- Carries the current from an AA cell's minus end out of a closed plastic battery tube.
- Datum: the tube's axis and the inner face of its end wall.
- End wall: 1.2 mm thick, bore 14.6 mm. A centre stub 3.5 mm across stands 1.2 mm into the tube.
- Way out: a slot 1 × 2.2 mm, its middle 6.15 mm from the axis. It is sealed with resin afterwards, and a thin lead is soldered on outside.
- A steel coil spring, 4.5 mm outside and 3.8 inside, stands round the stub and presses 2.6 N.
- A strip of the other polarity lies along the bore 7.27 mm from the axis, a quarter turn from the slot.
- 0.4 A running, 1.2 A stalled; some damp when the cell is changed.
- 200,000 a year.

This is a small conductor that must take solder twice, once for the spring and once for the lead. Brass strip, nickel plated against damp, does that, and at this volume it is pierced, blanked and bent in one run.

At 0.3 mm thick and 2 mm wide, the tab has 0.6 mm² of section; 10 mm of it is about 1 milliohm, so even 1.2 A loses next to nothing. The 3.7 mm hole drops over the stub and centres the plate, and the spring's first coil lands just outside it.

The plate is 9 mm wide where the other strip passes, which leaves 2.8 mm between the two. On one side the tab bends up with a 0.35 mm inner radius, goes through the slot and stands 1.5 mm out of the wall for the lead.

The part in CadQuery (millimetres):

```python
"""Minus plate, about the tube's axis. z = 0 is its face toward the cell; the face at z = 0.3 lies on the end wall, and the tab points out through the wall along +z."""

import cadquery as cq

TAB_W = 2
TAB_LENGTH = 2.7
BEND_R = 0.35
PLATE_D, PLATE_T, PLATE_HOLE, PLATE_TAB_R = 11, 0.3, 3.7, 6


def plate_outline(tab_end):
    r, tab = PLATE_D / 2, TAB_W / 2
    half = [(-r, r - 2), (2 - r, r - 1), (r - 2, r - 1), (r - 0.5, tab + 1), (r - 0.5, tab), (tab_end, tab)]
    return half + [(x, -y) for x, y in half[::-1]]


bend = PLATE_TAB_R - BEND_R
plate = (
    cq.Workplane("XY")
    .polyline(plate_outline(bend))
    .close()
    .extrude(PLATE_T)
    # outer corners
    .edges("|Z")
    .filter(lambda e: abs(e.Center().y) > PLATE_D / 2 - 2.5)
    .fillet(1)
    # shoulders beside the tab
    .edges("|Z")
    .filter(lambda e: abs(abs(e.Center().y) - (TAB_W / 2 + 1)) < 0.01)
    .fillet(0.5)
    # roots of the tab
    .edges("|Z")
    .filter(lambda e: abs(e.Center().x - (PLATE_D / 2 - 0.5)) < 0.01 and abs(e.Center().y) < TAB_W / 2 + 0.01)
    .fillet(0.3)
    .faces(">Z")
    .workplane(origin=(0, 0, 0))
    .hole(PLATE_HOLE)
)

outer, tip = PLATE_TAB_R + PLATE_T, PLATE_T + TAB_LENGTH
tab = (
    cq.Workplane("XZ")
    .polyline([(bend - 0.2, 0), (outer, 0), (outer, tip), (PLATE_TAB_R, tip), (PLATE_TAB_R, PLATE_T), (bend - 0.2, PLATE_T)])
    .close()
    .extrude(TAB_W / 2, both=True)
    .edges(cq.selectors.NearestToPointSelector((outer, 0, 0)))
    .fillet(BEND_R + PLATE_T)
    .edges(cq.selectors.NearestToPointSelector((PLATE_TAB_R, 0, PLATE_T)))
    .fillet(BEND_R)
)

result = plate.union(tab)
```
